We need the front cross member for the lower frame of a small delivery robot, 50 a year. Measure from the robot's centre plane and from the top of the frame. The member closes the front ends of two 25 mm square aluminium side rails, whose inner faces stand 175 mm either side of centre. A sheet deck lies on rails and member alike. Two spring seats, 38 mm across, bear on its underside, 25 mm below the top and 149 mm either side of centre; each has an M5 screw that reaches 11 mm past that face. Two bumper brackets, 5 mm thick, hang from the same face at 122 mm either side. The springs' axes lie 12.5 mm behind the rails' front ends, and an air filter starts 29 mm behind those ends. A kerb knock pushes one spring seat up with 700 N. A collision puts 600 N fore and aft on the bumper, 110 mm below the top. Expect rain and road salt.

Rails and spring seats fix a depth of 25 mm, and the bumper twists the member, so I want a closed section. I take 25 × 25 × 2 mm tube in 6061-T6, sawn to 350 mm to fit between the rails and weld to them.

A spring pushes up 26 mm from the rail: 700 N × 26 mm is at most 18 N m. The tube's 1,308 mm³ sees 14 MPa, and stays below 20 with a nut's hole in the lower wall. The bumper force acts 97.5 mm below the tube's middle and twists it with 58 N m. Even if one end took it all, the walls would see 28 MPa of shear. Both leave room for the metal softened beside the welds.

A 2 mm wall is too thin to tap for M5, so each spring seat gets a countersunk hole for a rivet nut in the lower wall, 149 mm from the middle. The countersink keeps the nut flush, so the seat lies flat. Powder coating keeps off the salt.

The part in CadQuery (millimetres):

```python
"""End tube. The origin is the tube's middle, on the robot's centre plane and 12.5 mm below the top of the frame; z points up."""

import cadquery as cq

RIVET_NUT = {5: (7, 9, 12), 8: (11, 13, 16)}  # hole, countersunk head, length
TUBE = 25
TUBE_WALL = 2
PAN_X = 175
FRAME_SPAN = 2 * PAN_X
ARM_X = 149


def square_tube(size, length, thickness=TUBE_WALL):
    bore = size - 2 * thickness
    return cq.Workplane("XY").box(length, size, size).cut(cq.Workplane("XY").box(length, bore, bore))


def nut_holes(tube, size, m, at, face):
    """Countersunk holes for rivet nuts through one wall of the tube being built."""
    hole, head, _ = RIVET_NUT[m]
    return tube.faces(face).workplane().pushPoints(at).cskHole(hole, head, 90, depth=size / 2)


tube = square_tube(TUBE, FRAME_SPAN)
tube = nut_holes(tube, TUBE, 5, [(ARM_X, 0), (-ARM_X, 0)], "<Z")

result = tube
```
